- Lower bearing of a small gear that turns on its own pivots, in a servo's gear train.
- Reference: the gear's axis, with z 0 at the shoulder on which the gear stands.
- Pivot: ground steel, 1.98 mm across, from z 0 down to -2.2; up to 1,620 rpm.
- Support: an aluminium post, 4.7 mm across, cut back on one side to 1.95 mm from the axis, its top at z -0.4. Its hole is 3.0 mm wide down to z -2.7, then 2.8 mm to z -3.2.
- The gear's wheel reaches down round the post like a hat, with a bore of 5.2 mm.
- On the post's cut side a neighbouring wheel, 13.53 mm across its teeth, is lowered past the post after the bush is in. Its axis is 8.85 mm from this one, and it has about 0.03 mm of play to each side on its pin.
- Side load about 40 N at servo stall, plus the weight of the gear.
- Grease for life, -10 to 60 C.
- Yearly quantity 5,000.

A ground steel pivot that turns at up to 1,620 rpm, and bears 40 N at stall, needs a plain bearing that tolerates thin grease films. I turn it from phosphor bronze and ream it to 2.03 mm, 0.05 mm over the pivot. The press into the post closes the bore by about 0.01 mm, which leaves about 0.04 mm of play.

The post is slim, so the bush is too: 3.02 mm outside, 0.02 mm over its hole, with a wall of about 0.5 mm. The post keeps 0.85 mm of metal round it, and 0.45 mm on the side that is cut back.

A flange 4.0 mm across and 0.4 mm thick stops on the post's top. It sets the thrust face at z 0 and gives the gear's shoulder a bronze face to turn on. Inside the hat's 5.2 mm bore it has 0.6 mm of room all round. On the post's cut side it clears the neighbouring wheel by 0.085 mm, which is more than the wheel's 0.03 mm of play. A flange of 4.2 mm would stand 0.015 mm in the way of the wheel, which would get past only by its play or with a tooth gap turned to the flange.

The bush is 2.3 mm long, so its foot stays 0.4 mm above the end of the reamed bore. The whole length of the pivot lies within it. A chamfer at the foot starts the press straight.

CAD program (CadQuery, mm):

```python
"""Post bush."""

import cadquery as cq

PRESS = 0.02
LEAD_IN = 0.3
SMALL_LEAD_IN = 0.15
BUSH_BORE_D = 2.03
# bore, d, length, flange_d, flange_t
POST_BUSH = (BUSH_BORE_D, 3, 2.3, 4, 0.4)  # the flange leaves the neighbouring wheel its way down past the post


def turned(*points):
    """A half section, as (diameter, height) corners, ready to revolve about Z."""
    return cq.Workplane("XZ").polyline([(d / 2, z) for d, z in points]).close()


bore, d, length, flange_d, flange_t = POST_BUSH

d += PRESS
bush = turned(
    (bore + 2 * SMALL_LEAD_IN, 0),
    (flange_d, 0),
    (flange_d, -flange_t),
    (d, -flange_t),
    (d, LEAD_IN - length),
    (d - LEAD_IN, -length),
    (bore, -length),
    (bore, -SMALL_LEAD_IN),
).revolve(360, (0, 0, 0), (0, 1, 0))

result = bush
```
